- Floor panel for one half of a tram's middle bay; the other half is the same bay turned end for end lengthwise, with the doors still on the same side.
- Datum: car centre line and the bay's middle.
- Steel bars carry it, all level and 60 wide: across at 0 and 860, lengthwise at 330 either side, and outward from those at 345 and 545.
- The next panel meets it at 860. On the door side, beyond 750 from the centre line, it should cover that bar up to 890.
- Wall posts stand 1,182 out.
- Double seats at 780 either side, 445 along: four bolts each, at ±170 and ±100, in 18 mm sleeves.
- Pole plates, 48 x 98, at 330 either side, 770 along, flush with the floor; the long side runs along the car.
- Floor height over the bars: 15. Crowds of 5 kPa, wet shoes.
- 120 panels a year.

The weakest field is the aisle, 600 x 800 between bars. Under 5 kPa, 15 mm plywood sags there by about 1.7 mm, so it needs no extra bars. It is also warm underfoot and takes glue. Paint keeps the wet out.

The panel is 2,354 wide, 5 short of the posts on each side, and 860 long, with a 30 mm tongue on the door side that covers the whole bar. That tongue would make two hands. But the two halves mirror each other about the bay's middle, so the same panel turned upside down fits the other half.

Plain paint alone would be slippery under wet shoes, so the face that lies upward gets a top coat with non-slip grit. All panels are cut alike, but 60 a year get it on one face, and 60 on the other. The face below stays smooth for the glue. Round each seat's four bolts, 400 x 270 is masked off, so that the seat's foot stands on the sleeves and not on grit.

The seat holes are 18.5 for the sleeves, so the bolts clamp steel and not wood. The pole openings leave 1 all round, with corners of radius 10. A router cuts outline and holes in one go, with a 12 mm cutter. It leaves a radius of 6 in the inner corner beside the tongue, which is chiselled square before painting, so that the next panel fits. A laser would char the edges, and paint doesn't hold on char.

The part in CadQuery (millimetres):

```python
"""Middle floor. The origin is on the car's centre line, 445 from the bay's middle, and on the panel's underside; the bay's middle is at y = -445 and the doors are on +x."""

import cadquery as cq

HALF_WIDTH = 1250
HALF_SIDE = 6120                # from the car's middle to the end of its straight side
BOGIE_Y = 3750
DOUBLE_DOOR = (900, 2320)       # doorways, from the car's middle
SINGLE_DOOR = (5180, 6040)
GLASS_T = 5
BEAD = 3
SKIN_X = HALF_WIDTH - GLASS_T   # inner face of the side's panes and panels
WALL_X = SKIN_X - BEAD          # outer face of the steel frame


def corners_of(u, v):
    return [(u, v), (-u, v), (-u, -v), (u, -v)]


def shifted(spots, by):
    return [(x + by[0], y + by[1]) for x, y in spots]


PILLAR = (60, 80, 6)
CROSS = (60, 200, 8)
WALL_IN = WALL_X - PILLAR[0]
PLY_T = 15
PILLAR_Y = [DOUBLE_DOOR[0] - 40, DOUBLE_DOOR[1] + 40, SINGLE_DOOR[0] - 40, SINGLE_DOOR[1] + 40]
CROSS_Y = [0, PILLAR_Y[0], BOGIE_Y - 1420, BOGIE_Y + 1420, HALF_SIDE - CROSS[0] / 2]
STRINGER_X, RAMP_X = 330, 750
SEAT_X = 780
SEAT_BOLT = (170, 100)
SEAT_BOLTS = corners_of(*SEAT_BOLT)             # 3 kN on a backrest pull each of two with 6.3 kN
FOOT_BOLT = 35
POLE_AT = (STRINGER_X, 770)
POLE_PAD = (24, FOOT_BOLT + 14)
FLOOR_STEP = PILLAR_Y[0] + CROSS[0] / 2


def pair(y):
    return [-y, y]


FLOOR_HALF = WALL_IN - 5
SPACER_D = 18
FLOOR_SEAM = CROSS_Y[1]


def make_middle_floor():
    """The face that lies upward gets a top coat with non-slip grit: the top in one half of the bay, the underside in the other."""
    outline = [(-FLOOR_HALF, 0), (FLOOR_HALF, 0), (FLOOR_HALF, FLOOR_STEP), (RAMP_X, FLOOR_STEP), (RAMP_X, FLOOR_SEAM), (-FLOOR_HALF, FLOOR_SEAM)]
    windows = (
        cq.Workplane("XY")
        .pushPoints([(x, POLE_AT[1] - FLOOR_STEP / 2) for x in pair(POLE_AT[0])])
        .rect(2 * (POLE_PAD[0] + 1), 2 * (POLE_PAD[1] + 1))
        .extrude(PLY_T)
        .edges("|Z")
        .fillet(min(2 * PLY_T, 10))
    )
    return (
        cq.Workplane("XY")
        .polyline(shifted(outline, (0, -FLOOR_STEP / 2)))
        .close()
        .extrude(PLY_T)
        .cut(windows)
        .faces(">Z")
        .workplane(origin=(0, 0, PLY_T))
        .pushPoints([bolt for x in pair(SEAT_X) for bolt in shifted(SEAT_BOLTS, (x, 0))])
        .hole(SPACER_D + 0.5)
    )


result = make_middle_floor()
```
